Rear upright for the frame of a belt-driven swivel stage. It joins a base and a deck 126 mm apart and must let cables and a fitter's key through. Datum: x from the swivel axis, z from the lower edge.

- Both edges take M4 screws at x −107, −67, −12 and 32, up to 9 mm deep, and Ø4 × 10 dowels at x −82 and 23, which stay in this part.
- Three Ø7.5 cables pass at x −54 to −37, z 88 to 106, with sensor leads beside them as far as x −27.
- A saddle outside clamps their sleeve with two M4 screws at x −97, z 76.5 and 117.5.
- The belt runs inside at z 26.5 to 35.5. Locking screws at x −35 and −14.5, with heads at z 33 to 37, must be reached with an L-key.

The plate may span x −115 to 40. It shares 50 N·m of tilt with two other uprights. Yearly need: 150.

Two openings do the work here. The upper one, 52 × 44 mm, spans x −74 to −22 and z 68 to 112, which takes the cables and leads with room to thread them. The lower one, 80 × 36, spans z 22 to 58 and shows both the belt and the locking screws.

The M4 hole at x −67 comes down from the top edge to within a millimetre of the upper window's level. A 16 mm corner radius keeps the window clear of it and leaves about 2.4 mm of metal.

The plate is 154 × 126 × 8 mm in milled 6061-T6, anodised black. Eight millimetres leaves 2 mm on each side of an M4 thread in the edge, and gives the saddle's screws 8 mm of thread. Outline and windows are cut in one set-up, then threads and dowel holes in a jig.

The model, in build123d:

```python
"""Rear plate. It lies flat, with its outer face down: y is the brief's z, and z runs through the thickness."""

from build123d import *

PITCH = {2.5: 0.45, 3: 0.5, 4: 0.7, 5: 0.8, 6: 1}
CORE = {2.5: 2.05, 3: 2.5, 4: 3.3, 5: 4.2, 6: 5}
DOWEL_D = 4
DOWEL_IN = 6
DOWN = (Align.CENTER, Align.CENTER, Align.MAX)
PLATE_T = 7
DECK = 140
CEILING = DECK - PLATE_T
WALL_H = CEILING - PLATE_T
LEFT = -143
CORNER_R = 28
EDGE_TAP = 11  # depth of the M4 threads in the plates' edges
FRONT_X0 = LEFT + CORNER_R
WALL_T = 8
REAR_X0 = FRONT_X0
REAR_X1 = 39
REAR_SCREWS, REAR_DOWELS = [-107, -67, -12, 32], [-82, 23]
REAR_WINDOWS = [((-48, 90), 52, 44, 16), ((-20, 40), 80, 36, 10)]  # harness way and belt access: centre, wide, high, corner
SADDLE_X = -97
SADDLE_PITCH = 41
HARNESS_Z = 104
SADDLE_SCREWS = [(SADDLE_X, HARNESS_Z - PLATE_T + s * SADDLE_PITCH / 2) for s in (-1, 1)]


def outline(points, plane=Plane.XY):
    """A face through corners (x, y) or (x, y, radius)."""
    area = sum(a[0] * b[1] - a[1] * b[0] for a, b in zip(points, [*points[1:], points[0]]))
    with BuildSketch() as s:
        Polygon(*(p[:2] for p in (points if area > 0 else points[::-1])), align=None)
        for x, y, *radius in points:
            if radius:
                fillet(s.vertices().sort_by_distance((x, y, 0))[0], radius[0])
    return plane * s.sketch


def window(centre, wide, high, corner):
    return outline([(centre[0] + u * wide / 2, centre[1] + v * high / 2, corner) for u, v in ((-1, -1), (1, -1), (1, 1), (-1, 1))])


def face_at(z, points, way=1):
    """Places on a level face that looks up (1) or down (-1)."""
    return Locations(*(Location((x, y, z), (0 if way > 0 else 180, 0, 0)) for x, y in points))


def bored(d, depth):
    Cylinder(d / 2, depth, align=DOWN, mode=Mode.SUBTRACT)


def blind_tapped(m, depth):
    bored(m, depth)
    bored(CORE[m], depth + 3 * PITCH[m])


def dowel_hole(depth, d=DOWEL_D):
    bored(d, depth)
    bored(d - 0.2, depth + 0.6)


def edge_holes(screws, lower, upper, thickness):
    """Threads in both edges of an upright, and the dowel holes of its lower and upper edge."""
    for y, tip, dowels in ((0, 90, lower), (WALL_H, -90, upper)):
        with Locations(*(Location((x, y, thickness / 2), (tip, 0, 0)) for x in screws)):
            blind_tapped(4, EDGE_TAP)
        for x in dowels:
            with Locations(Location((x, y, thickness / 2), (tip, 0, 0))):
                dowel_hole(DOWEL_IN)
                with Locations((0, 0, -DOWEL_IN - 0.6)):
                    Cone(0, DOWEL_D / 2 - 0.1, 0.3 * DOWEL_D, align=DOWN, mode=Mode.SUBTRACT)


REAR_OUTLINE = [(REAR_X0, 0), (REAR_X1, 0), (REAR_X1, WALL_H), (REAR_X0, WALL_H)]

with BuildPart() as p:
    extrude(outline(REAR_OUTLINE), WALL_T)
    for opening in REAR_WINDOWS:
        extrude(window(*opening), WALL_T, mode=Mode.SUBTRACT)
    with face_at(WALL_T, SADDLE_SCREWS):
        bored(4, WALL_T)
    edge_holes(REAR_SCREWS, REAR_DOWELS, REAR_DOWELS, WALL_T)

result = p.part
```
